A worm wheel under a robot's turret lifts the arm through two chains, one on each side. This shaft carries the wheel in the middle and a sprocket at each end.

All positions count from the middle of the wheel and apply to both sides:

- Worm wheel: hexagon bore, 31.97 mm across flats, hub to 11.7 mm
- Shim of 30 mm bore: 12 to 13 mm
- 6006 bearing (30 × 55 × 13 mm): 13 to 26 mm
- Encoder hub, one side only: bore 25 mm, 30 to 37 mm
- Sprocket: hexagon bore, 21.97 mm across flats, hub from 44 to 58.3 mm; chain line at 54.5 mm, pitch radius 26.5 mm

The wheel brings 180 Nm rated and 260 Nm peak, shared by the chains. If one chain breaks, the other must hold the arm. There must be no play between wheel and sprockets. Slow swinging motion, in grease. 100 a year.

With no play allowed, both hexagons are milled to their full 32 and 22 mm, and the bores, 0.03 mm smaller, are pressed on.

Diameters fall from the middle outwards: 36 mm under the large hexagon, 30.012 mm for the bearings, 24.98 mm for encoder and sprockets. Every piece can thus be fitted from an end. The large hexagon ends at 12 mm and forms the shoulder for shim and bearing. The shaft ends at 58 mm, 0.3 mm inside the sprocket, with an M8 thread for a clamping bolt and washer.

Two places are critical: the step to 25 mm at 27 mm, and the inner end of the small hexagon at 44 mm. At peak each chain pulls 130 Nm / 26.5 mm = 4.9 kN. On a lever of 27.5 mm this bends the step with 88 MPa, and with torsion it comes to about 115 MPa. At the hexagon the lever is only 10.5 mm and the bending 40 MPa, but 130 Nm / (0.188 × 22³ mm³) gives 65 MPa of shear, together about 120 MPa. With one chain left they double to 230 and 240 MPa. Turned 42CrMo4 with ground journals still has a wide margin at both.

The part in CadQuery (millimetres):

```python
"""Lift shaft."""

from math import cos, radians, tan
import cadquery as cq

CHEEK_WALL = 44
LIFT_END = 58
HANGER_IN = 13
SHOULDER_AF, SPROCKET_AF, LIFT_SEAT = 32, 22, HANGER_IN - 1
TIGHT = 0.012
EASY = 0.02
PITCH = {8: 1.25}


def shaft(start, *lengths, lead=0.5):
    """A stepped round from z = start through (diameter, z at its end), with lead-in chamfers at both ends."""
    profile, z = [(0, start)], start
    for d, end in lengths:
        profile, z = profile + [(d / 2, z), (d / 2, end)], end
    profile.append((0, z))
    body = cq.Workplane("XZ").polyline(profile).close().revolve(360, (0, 0, 0), (0, 1, 0))
    return body.faces("<Z or >Z").edges().chamfer(lead)


def around_hexagon(af, start, end):
    """The stock to remove around a hexagon with flats on +X and -X."""
    return (
        cq.Workplane("XY", origin=(0, 0, start))
        .circle(20)
        .polygon(6, af / cos(radians(30)))
        .extrude(end - start)
        .rotate((0, 0, 0), (0, 0, 1), 30)
    )


def tapped(m, depth, at):
    """Blind thread down from z = at, drilled two pitches deeper."""
    drill = m - PITCH[m]
    bottom = at - depth - 2 * PITCH[m]
    return (
        cq.Workplane("XZ")
        .polyline([
            (0, at),
            (m / 2, at),
            (m / 2, at - depth),
            (drill / 2, at - depth),
            (drill / 2, bottom),
            (0, bottom - drill / 2 / tan(radians(70))),
        ])
        .close()
        .revolve(360, (0, 0, 0), (0, 1, 0))
    )


neck = HANGER_IN + 14
axle = shaft(-LIFT_END, (25 - EASY, -neck), (30 + TIGHT, -LIFT_SEAT), (36, LIFT_SEAT), (30 + TIGHT, neck), (25 - EASY, LIFT_END))

axle = axle.cut(around_hexagon(SHOULDER_AF, -LIFT_SEAT, LIFT_SEAT))
sprocket_seat = around_hexagon(SPROCKET_AF, CHEEK_WALL, LIFT_END)
axle = axle.cut(sprocket_seat).cut(sprocket_seat.mirror("XY"))

thread = tapped(8, 16, LIFT_END)
axle = axle.cut(thread).cut(thread.mirror("XY"))

result = axle
```
